Two of these plates form the sides of a 100 mm wide box arm in a scissor lift; 10 mm rims close the box between them. From the centre pin along the arm, sleeves pass through: 150 in diameter at 0 and 120 at ±1125. A thrust tube, 168 as rolled (within 1%), crosses at -950 and must be welded from outside. The arm bends with 46 kN·m at the tube and up to 56 at the centre. At the +1125 end the deck's underside is only 110 above the pin. Other arms pass close by, so the seams must be flush. 80 a year, indoors.

Bending sets the depth. With 15 mm cheeks, a box 240 deep has a section modulus of about 370,000 mm³ at the centre, leaving out the sleeve in its hole, so 56 kN·m gives 150 MPa. That suits S355.

At the deck end a round tip of 120 radius would strike the deck, so the plate tapers over the last 650 mm before the pin, to a tip of 95. The other end keeps the full depth.

I laser-cut the outline and holes. The sleeve holes are 0.2 over size. The tube's hole is 170, because a rolled tube varies, and it has a 12 mm bevel on the outer face for its weld. It leaves 35 mm of plate above and below. An 8 mm bevel round the inner edge takes the seam to the rims, which can then be dressed flush.

The part in CadQuery (millimetres):

```python
"""Outer cheek."""

from math import cos, radians, sin
import cadquery as cq

seat_gap = 0.2  # on the diameter, where a round piece is welded into a plate
arm_length = 2250
half_arm = arm_length / 2
arm_depth = 240
cheek_t = 15
foot_x, tip_r, taper_angle = 15 - half_arm, 95, 2.2
taper_length = (arm_depth / 2 - tip_r * cos(radians(taper_angle))) / sin(radians(taper_angle))
taper_x = half_arm + tip_r * sin(radians(taper_angle)) - taper_length * cos(radians(taper_angle))
seam_bevel = 8  # round each cheek's inner edge: a single-bevel weld fills it, and is dressed flush
boss_d = 120
centre_boss_d = 150
outer_thrust = -950
thrust_tube = (168, 36)
tube_gap = 2
tube_bevel = 12  # round the thrust tube's hole in each cheek's outer face: a single-bevel weld fills it

thrust_x = outer_thrust
thrust_hole_d = thrust_tube[0] + tube_gap

# where the tapered edges meet the round tip
tip_x = half_arm + tip_r * sin(radians(taper_angle))
tip_y = tip_r * cos(radians(taper_angle))

plate = (
    cq.Workplane("XY")
    .moveTo(foot_x, -arm_depth / 2)
    .lineTo(taper_x, -arm_depth / 2)
    .lineTo(tip_x, -tip_y)
    .threePointArc((half_arm + tip_r, 0), (tip_x, tip_y))
    .lineTo(taper_x, arm_depth / 2)
    .lineTo(foot_x, arm_depth / 2)
    .threePointArc((foot_x - arm_depth / 2, 0), (foot_x, -arm_depth / 2))
    .close()
    .extrude(cheek_t / 2, both=True)
    .faces(">Z")
    .edges()
    .chamfer(seam_bevel)
)

plate = (
    plate.faces(">Z")
    .workplane(origin=(0, 0, 0))
    .pushPoints([(0, 0)])
    .hole(centre_boss_d + seat_gap)
    .pushPoints([(-half_arm, 0), (half_arm, 0)])
    .hole(boss_d + seat_gap)
    .pushPoints([(thrust_x, 0)])
    .hole(thrust_hole_d)
)

plate = (
    plate.faces("<Z")
    .edges("%CIRCLE")
    .filter(lambda e: abs(2 * e.radius() - thrust_hole_d) < 1e-3)
    .chamfer(tube_bevel)
)

result = plate
```
